- Front end of a weatherproof camera pod on a robot's head. It holds window and camera.
- Datum: the pod's tilt axis, on the lens axis.
- Tube: 82.55 mm square outside, wall 3.2 mm, corner radius 22.2 mm, from 54 mm ahead to 62 mm behind. A 3 mm sponge gasket on each end is to be squeezed to 2 mm.
- Rear lid: its rim bears 64 mm behind, its spigot reaches in to 59 mm. Two 3.5 mm thread-forming screws come through it, 33 mm above and below the axis.
- Window: a disc 70 mm across, 2 mm thick, bonded in.
- Camera: base 28.5 mm below the axis, two M3 threads in it at 22 mm ahead and behind. The lens is up to 46 mm across and ends 54 mm ahead. Up to 0.8 kg.
- Sun, rain, IP55.
- 200 a year.

The camera should come out without reaching into a narrow tube, so the front carries it like a drawer. Two rails run back from the 6 mm front plate. The lower one, 24 mm wide and 9 mm high, takes the camera on two screws from below, with their heads sunk. The upper one is 10 mm wide.

Both rails end 59 mm behind the axis, where the lid's spigot stops on them. The lid's screws bite into the rail ends, so they clamp lid, tube and front together, and the rails' length fixes both gaskets at 2 mm. No screw pierces the tube for this.

A 5 mm spigot centres the front in the tube. The window lies in a recess 3 mm deep, 1 mm behind the face, on a ledge 8 mm wide for the adhesive. The 54 mm opening clears the lens. Long rails on a thin plate would need a deep mould. At 200 a year I sinter it in PA12 and paint it against the sun.

CAD program (CadQuery, mm):

```python
"""Pod bezel. Front of a pod, with the two rails that carry the camera and take the lid's screws. The lid stops on their ends."""

import cadquery as cq

CLEAR = {3: 3.4, 4: 4.5, 5: 5.5, 6: 6.6, 8: 9}  # clearance holes, ISO 273 medium
PILOT = {2.9: 2.3, 3.5: 2.8, 4.2: 3.4}  # holes for thread-forming screws in plastic
POD = 82.55
POD_WALL = 3.175
POD_R = 22.2
POD_FRONT = 56
POD_REAR = 64
BEZEL_T = 6
POD_WINDOW = 70
POD_RAIL = 33
POD_SPIGOT = 5
CAMERA_SCREWS = (-22, 22)
CAMERA_FOOT = 28


def pod_section(inset, y):
    side = POD - 2 * inset
    section = cq.Sketch().rect(side, side).vertices().fillet(POD_R - inset)
    return cq.Workplane("XZ", origin=(0, y, 0)).placeSketch(section)


front = cq.Workplane("XZ", origin=(0, -POD_FRONT - BEZEL_T, 0))
rear = cq.Workplane("ZX", origin=(0, POD_REAR, 0))
underside = cq.Workplane(cq.Plane(origin=(0, 0, -POD / 2), xDir=(0, 1, 0), normal=(0, 0, -1)))

bezel = pod_section(0, -POD_FRONT).extrude(BEZEL_T).faces("<Y").edges().chamfer(2)
bezel = bezel.union(pod_section(POD_WALL + 0.4, -POD_FRONT).extrude(-POD_SPIGOT))
for z, width in ((-POD_RAIL, 24), (POD_RAIL, 10)):
    rail = (
        cq.Workplane("XZ", origin=(0, -POD_FRONT, z))
        .rect(width, 2 * (POD_RAIL - CAMERA_FOOT) - 1)
        .extrude(-(POD_FRONT + POD_REAR - POD_SPIGOT))
    )
    bezel = bezel.union(rail)

bezel = (
    bezel.copyWorkplane(front)
    .pushPoints([(0, 0)])
    .cboreHole(2 * (CAMERA_FOOT - 1), POD_WINDOW + 0.6, 3, BEZEL_T + POD_SPIGOT)
    .copyWorkplane(rear)
    .pushPoints([(z, 0) for z in (-POD_RAIL, POD_RAIL)])
    .hole(PILOT[3.5], 17)
    .copyWorkplane(underside)
    .pushPoints([(y, 0) for y in CAMERA_SCREWS])
    .cboreHole(CLEAR[3], 6.4, POD / 2 - CAMERA_FOOT - 5, POD / 2 - CAMERA_FOOT)
)

result = bezel
```
